A casting machine's hinged hood, 30 a year, needs a wall around its right-hand part that joins it to two hinge arms. Measured right and up from the nozzle's axis, the inner corners of the adjoining 1.9 mm skin are (131, 289), (281, 289), (510, 215), (510, −225), (262, −225), (262, −279) and (117, −279) mm; the wall starts at a front sheet 410 mm ahead of the main plate and must stay clear of fixed guards that end 166 mm ahead of it. The arms, 12.7 mm thick, meet it at heights of 195 and −205 mm, and the hood, an estimated 45 kg, swings 85° about an upright axis 528 mm right and 105 mm ahead, past a hydraulic cylinder of 104 mm diameter that lies at height 0, 81 mm ahead, and ends 632 mm right.

This wall helps to carry the whole hood on its arms, so it is 3.42 mm thick where the skin beside it is 1.9 mm. In bending that makes it (3.42 / 1.9)³ = 5.8 times as stiff. The extra 1.52 mm lies inside, which keeps the outer faces flush for welding.

One strip of DC01, 240 mm wide, is laser-cut and folded with five bends to the outline, so no corner has to be welded. DC01 folds and welds easily. The back edge stops 170 mm ahead of the plate, 4 mm short of the guards.

The right-hand face has a notch 85 mm deep. Without it, the wall of the open hood would start 591 mm right and 129 mm ahead and run into the cylinder's end, whose front is at 133 mm. The notch narrows from 340 mm at the edge to 70 mm at its bottom, with corners of 30 mm radius. It ends short of both hinge arms, so the strip keeps its full width where they pull.

The part in build123d (millimetres):

```python
"""Right hood rim."""

from build123d import *

CUT = Mode.SUBTRACT
RIGHT = (1, 0, 0)
BACK = (0, 1, 0)
UP = (0, 0, 1)
GA14 = 1.9
GA11 = 3.04
GA10 = 3.42
HOOD_T, WING_T, HOOD_BACK, WING_Y = GA14, GA11, -170, -413
RIM_T = GA10  # the right rim carries the hood on its hinge arms
RIM_INSET = RIM_T - HOOD_T
HOOD_X = 262
HOOD_TOP = 289
HOOD_LOW = -279
CROWN = (131, WING_Y, HOOD_TOP)
THROAT = (117, WING_Y, HOOD_LOW)
WING_X, WING_KNEE, WING_TOP, WING_LOW = 510, 281, 215, -225


def outline(corners):
    """A face through corners (u, v) or (u, v, radius)."""
    with BuildSketch() as face:
        Polygon(*[c[:2] for c in corners], align=None)
        for u, v, radius in (c for c in corners if len(c) == 3):
            fillet(face.vertices().sort_by_distance((u, v, 0))[0], radius)
    return face.sketch


def prism(axis, section, start, end, mode=Mode.ADD):
    """A section in (y, z), (x, z) or (x, y), extruded along the axis x, y or z."""
    plane, way = {"x": (Plane.YZ, RIGHT), "y": (Plane.XZ, BACK), "z": (Plane.XY, UP)}[axis]
    extrude(Pos(Vector(way) * start) * (plane * outline(section)), amount=end - start, dir=way, mode=mode)


def strip(axis, line, start, end, t, radius=None, inset=0):
    """Sheet bent along a line of corners, with one inner radius; all but the inset of the metal lies on the line's left."""
    radius = radius or t
    points = [Vector(*p) for p in line]
    runs = [(b - a).normalized() for a, b in zip(points, points[1:])]
    near, far = [], []
    for p, a, b in zip(points, runs[:1] + runs, runs + runs[-1:]):
        left = Vector(-a.Y - b.Y, a.X + b.X) / (1 + a.dot(b))
        p, q = p - left * inset, p + left * (t - inset)
        turn = a.cross(b).Z
        radii = [(), ()] if abs(turn) < 1e-9 else [(radius + t,), (radius,)][:: 1 if turn > 0 else -1]
        near.append((p.X, p.Y, *radii[0]))
        far.append((q.X, q.Y, *radii[1]))
    prism(axis, near + far[::-1], start, end)


WING_LINE = [(CROWN[0], HOOD_TOP), (WING_KNEE, HOOD_TOP), (WING_X, WING_TOP), (WING_X, WING_LOW), (HOOD_X, WING_LOW), (HOOD_X, HOOD_LOW), (THROAT[0], HOOD_LOW)]

with BuildPart() as rim:
    strip("y", WING_LINE, WING_Y + WING_T, HOOD_BACK, RIM_T, inset=RIM_INSET)
    prism("x", [(HOOD_BACK, 165), (-255, 25, 30), (-255, -45, 30), (HOOD_BACK, -175)], WING_X - RIM_T, WING_X + RIM_T, CUT)  # clears the cylinder

result = rim.part
```
